A toy car's wheel drive needs its outer housing. Use the axle's axis as origin and z outward from the car's wall, in mm. One design must serve both sides of the car, 200,000 a year.

- Lid: fills z 0 to 2; it also holds the axle, centred at z 8.4.
- Fixed steel pins, 2 diameter, z 1 to 21, at (−21.9, 3.4) and (−13.0, −3.5). Their gears have tip radius 9.5 and end at z 10.8 and 14.8.
- Output gear: tip radius 10.9 to z 14.5; hub 9.4 across to z 20.5, turning with the 5 mm axle.
- Motor pinion at (−32.5, −0.1), radius 2.5, to z 8.5; its shaft ends at z 9.
- Tapping screws 2.6 come from the car's side at (−23, −11.3), (15.5, 7), (−11.5, 11.2) and (15.5, −7).
- Wheel: hub face at z 28.5, the rest from 29.5.

A child's side push puts 2,750 N mm on the axle. The drive is greased.

The axle turns directly in this housing, so the material has to be a bearing as well: PA6, greased. The side push becomes a pair of forces on two bearings 16 mm apart, about 170 N each. A bore of 5.1 mm, 7.6 mm long, takes it with 170 / (5 x 7.6) = 4.5 MPa. Its boss rises to z 28.3, 0.2 mm short of the wheel's hub.

The gears set the width. A round-ended cup with an inside radius of 13.5 mm leaves them about 0.4 mm. It is symmetrical outside, with both flanks of the nose sloping, so one mould serves left and right.

Bosses steady the outer ends of the pins and keep the gears down with 0.2 mm of play. Four more bosses take the screws. These four are joined to the walls, because narrow slits beside them would need thin, weak steel in the mould. Walls are 1.5 mm, and the case is moulded open toward the lid.

The part in OpenSCAD (millimetres):

```openscad
// Gear case.

$fn = 96;
eps = 0.01;

RIB_DRAFT = 0.6;
EDGE = 1.2; // outside edges
SKIN = 0.95; // ribs and bosses end this far under the outside
LEFT = 1;
RIGHT = -1;
PILOT = 2.05;
BOSS = 5.2;
GRIP = 8; // depth of the first screw's pilot hole; the other three go 18 deep
REAR_Y = 60.5;
BODY_Y = 31;
MODULE = 0.5;
PINION_Z = 10;
LAST_PINION_Z = 12;
OUTPUT_Z = 42;
FINE_MODULE = 0.4; // the two fast stages of each wheel's drive
FINE_WHEEL_Z = 46;
LAYER = 4;
FIRST_LAYER = 3;
OUTPUT_HUB = 9.5;
END_PLAY = 0.2;
PIN_D = 2;
PIN_L = 20;
PIN_Z = 1;
RUNNING = 0.1;
SLIP = 0.05;
PIN_BOSS = 4;
PLATE = 2; // floors and lids of the mechanism
CASE_SLOPE = 24;
CASE_R = 15;
CASE_NOSE = -30.5;
CASE_TAIL = 7;
CASE_H = 26;
CASE_WALL = 1.5;
CASE_FACET = 17; // its nose falls away toward the wheel
DRIVE_TRAIN = [195, 142]; // directions from the axle to the motor
CASE_CLOSING = [[-23, -11.3], [15.5, 7]];
CASE_MOUNTING = [[-11.5, 11.2], [15.5, -7]];
AXLE_D = 5;
HUB_Z = -1;

function toward(point, length, angle) = point + length * [cos(angle), sin(angle)];

function centres(pinion, wheel, module_size = MODULE) = module_size * (pinion + wheel) / 2;

SECOND_PIN = toward([0, 0], centres(LAST_PINION_Z, OUTPUT_Z), DRIVE_TRAIN[0]);
FIRST_PIN = toward(SECOND_PIN, centres(PINION_Z, FINE_WHEEL_Z, FINE_MODULE), DRIVE_TRAIN[1]);
CLUSTER_H = 2 * LAYER - END_PLAY;
CASE_BOSS = REAR_Y - BODY_Y + HUB_Z - 0.2;

// Round prisms from z0 to z1, narrowing by the draft angle on their way; over extends them backward past z0.
module taper(points, d, z0, z1, angle = 0, over = 0) {
    start = z0 - sign(z1 - z0) * over;
    r_start = d / 2 + over * tan(angle);
    r_end = d / 2 - abs(z1 - z0) * tan(angle);
    for (p = points)
        translate([p[0], p[1], min(start, z1)])
            cylinder(h = abs(z1 - start),
                     r1 = z1 > z0 ? r_start : r_end,
                     r2 = z1 > z0 ? r_end : r_start);
}

// A boss or a pocket: d is its size at the tip, and it widens toward the root.
module boss(points, d, tip, root) {
    taper(points, d, tip, root, -RIB_DRAFT);
}

// Straight holes from z0 to z1, with a lead-in at z0.
module bore(points, d, z0, z1, lead) {
    taper(points, d, z0, z1, 0, eps);
    taper(points, d + 2 * lead, z0, z0 + sign(z1 - z0) * lead, 45, eps);
}

// Holes for tapping screws, which narrow from their lead-in at z0.
module pilots(points, z0, z1) {
    taper(points, PILOT, z0, z1, RIB_DRAFT, eps);
    taper(points, PILOT + 0.6, z0, z0 + sign(z1 - z0) * 0.4, 45, eps);
}

// Half a section: its side passes through [r, z], leans inward by angle and meets the top in a rounded edge.
function flank(inner, r, z, bottom, top, angle, edge) =
    let (x = r - (top - edge - z) * tan(angle) - edge / cos(angle))
    concat(
        [[inner, bottom], [r + (z - bottom) * tan(angle), bottom]],
        edge > 0
            ? [for (i = [0:16])
                let (a = angle + (90 - angle) * i / 16)
                [x + edge * cos(a), top - edge * (1 - sin(a))]]
            : [[x, top]],
        [[inner, top]]
    );

module case_form(inset, edge = 0, bottom = PLATE) {
    top = CASE_H - inset;
    intersection() {
        hull()
            for (x = [CASE_NOSE, CASE_TAIL])
                translate([x, 0, 0])
                    rotate_extrude()
                        polygon(flank(0, CASE_R - inset, PLATE, bottom, top, RIB_DRAFT, edge));
        for_facet(LEFT, inset, top, edge);
        for_facet(RIGHT, inset, top, edge);
    }
}

// Everything behind one of the sloping facets of the nose.
module for_facet(side, inset, top, edge) {
    translate([CASE_NOSE, 0, 0])
        rotate([0, 0, side * (90 + CASE_SLOPE)])
            rotate([90, 0, 0])
                linear_extrude(height = 200, center = true)
                    polygon(flank(-80, CASE_R - inset / cos(CASE_FACET), PLATE + 1, 0, top, CASE_FACET, edge));
}

// Joins a boss that stands close to a wall fully to it, so that no slit is left between them.
module tie(at, angle, d, z0, z1) {
    size = [d + 1, d - 0.2];
    growth = 2 * (z1 - z0) * tan(RIB_DRAFT);
    translate([at[0], at[1], z0])
        rotate([0, 0, angle])
            translate([size[0] / 2, 0, 0])
                linear_extrude(height = z1 - z0, scale = [1 + growth / size[0], 1 + growth / size[1]])
                    square(size, center = true);
}

output_top = FIRST_LAYER + 2 * LAYER + OUTPUT_HUB;
screws = concat(CASE_CLOSING, CASE_MOUNTING);
tie_angles = [270, 40, 90, -40];
first_pin_z = FIRST_LAYER + CLUSTER_H + END_PLAY;
second_pin_z = FIRST_LAYER + LAYER + CLUSTER_H + END_PLAY;

module fittings() {
    intersection() {
        union() {
            boss(screws, BOSS, PLATE, CASE_H);
            for (i = [0:3])
                tie(screws[i], tie_angles[i], BOSS, PLATE, CASE_H);
            boss([FIRST_PIN], PIN_BOSS, first_pin_z, CASE_H);
            boss([SECOND_PIN], PIN_BOSS, second_pin_z, CASE_H);
            boss([[0, 0]], AXLE_D + 3.2, output_top + END_PLAY, CASE_H);
        }
        case_form(SKIN);
    }
}

difference() {
    union() {
        difference() {
            case_form(0, EDGE);
            case_form(CASE_WALL, bottom = PLATE - eps);
        }
        fittings();
        boss([[0, 0]], AXLE_D + 3.6, CASE_BOSS, CASE_H - eps);
    }
    bore([[0, 0]], AXLE_D + RUNNING, CASE_BOSS, output_top, 0.4);
    for (pin = [[FIRST_PIN, first_pin_z], [SECOND_PIN, second_pin_z]]) {
        boss([pin[0]], PIN_D + SLIP, PIN_Z + PIN_L + 0.3, pin[1] - eps);
        bore([pin[0]], PIN_D + 0.2, pin[1], pin[1] + 0.4, 0.3);
    }
    pilots([screws[0]], PLATE, PLATE + GRIP);
    pilots([for (i = [1:3]) screws[i]], PLATE, PLATE + 18);
}
```
